Users screw their own camera head onto a tripod's platform. This part joins the two, and must offer either of two standard threads.

Heights are from the platform's top face, on which the head bears:
- Platform: 3/8-16 UNC thread from 0 to -12.5 mm, then a 10 mm clear hole to -20 mm, then open space 15 mm wide for a further 40 mm.
- An M4 lock screw comes in from the side at -16 mm. Its tip is 3 mm across and must bear on a surface that stops this part from turning.
- Large heads take 7 to 10 mm of 3/8-16 UNC; small ones take 5 to 6 mm of 1/4-20 UNC. The lock must work for both.
- The head is tightened by hand, which puts the part in tension.
- Rain and damp.
- Quantity: 2,000 a year.

One double-ended stud serves both heads: 30 mm of 3/8-16, then 8 mm reduced for 1/4-20. The user turns it over.

Two milled flats, 8 mm across, give the lock screw its seat. They run from 13 to 27 mm from the large end. With 8 mm standing proud they lie at -5 to -19 mm, well round the screw at -16. They are 0.76 mm deep and the tip's chamfer only 0.5 mm, so the screw's full 4 mm enters them, down to -18 mm. Turned over, with the shoulder 2 mm below the platform's face, the flats reach -19 mm, which clears the screw. That leaves 6 mm of the small thread proud. A flat must face the screw, so the height can only be set in half turns of 0.8 mm; some half turn always leaves 5.2 to 6 mm proud. Flats that started at 15 mm would clear the screw only with the shoulder 3 mm down; at worst 4.2 mm would stand proud, 0.8 mm short of the brief.

A relief 2 mm long and 4.7 mm in diameter lies below the small thread's root, so the die has a run-out at the shoulder. Chamfers of 1 and 0.7 mm start the threads.

The stud is turned from 303 stainless, which machines freely, then milled and passivated.

The part in FreeCAD (millimetres):

```python
"""Head stud. 3/8-16 UNC; turned over it offers 1/4-20 UNC. z = 0 is the large end, which stands 8 mm above the platform's face."""

import FreeCAD as App
import Part
from FreeCAD import Vector

UNC_38, UNC_14 = (9.525, 1.588), (6.35, 1.27)  # 3/8-16 and 1/4-20 UNC, the tripod connections of ISO 1222
STUD_L = 30
STUD_NOSE, STUD_RELIEF, STUD_RELIEF_D = 8, 2, 4.7
FLATS_AF, FLATS_AT, FLATS_L = 8, 13, 14  # for the lock screw, either way up, and for a spanner

body = Part.makeCylinder(UNC_38[0] / 2, STUD_L, Vector(0, 0, -STUD_L))
body = body.makeChamfer(1, [e for e in body.Edges if isinstance(e.Curve, Part.Circle)])

relief = Part.makeCylinder(STUD_RELIEF_D / 2, STUD_RELIEF, Vector(0, 0, -STUD_L - STUD_RELIEF))

end = -STUD_L - STUD_NOSE
nose = Part.makeCylinder(UNC_14[0] / 2, STUD_NOSE - STUD_RELIEF, Vector(0, 0, end))
nose = nose.makeChamfer(0.7, [e for e in nose.Edges if abs(e.CenterOfMass.z - end) < 0.001])

stud = body.multiFuse([relief, nose])
flats = [
    Part.makeBox(FLATS_AF, FLATS_AF, FLATS_L, Vector(-FLATS_AF / 2, y - FLATS_AF / 2, -FLATS_AT - FLATS_L))
    for y in (FLATS_AF, -FLATS_AF)
]

result = stud.cut(flats).removeSplitter()
Part.show(result)
```
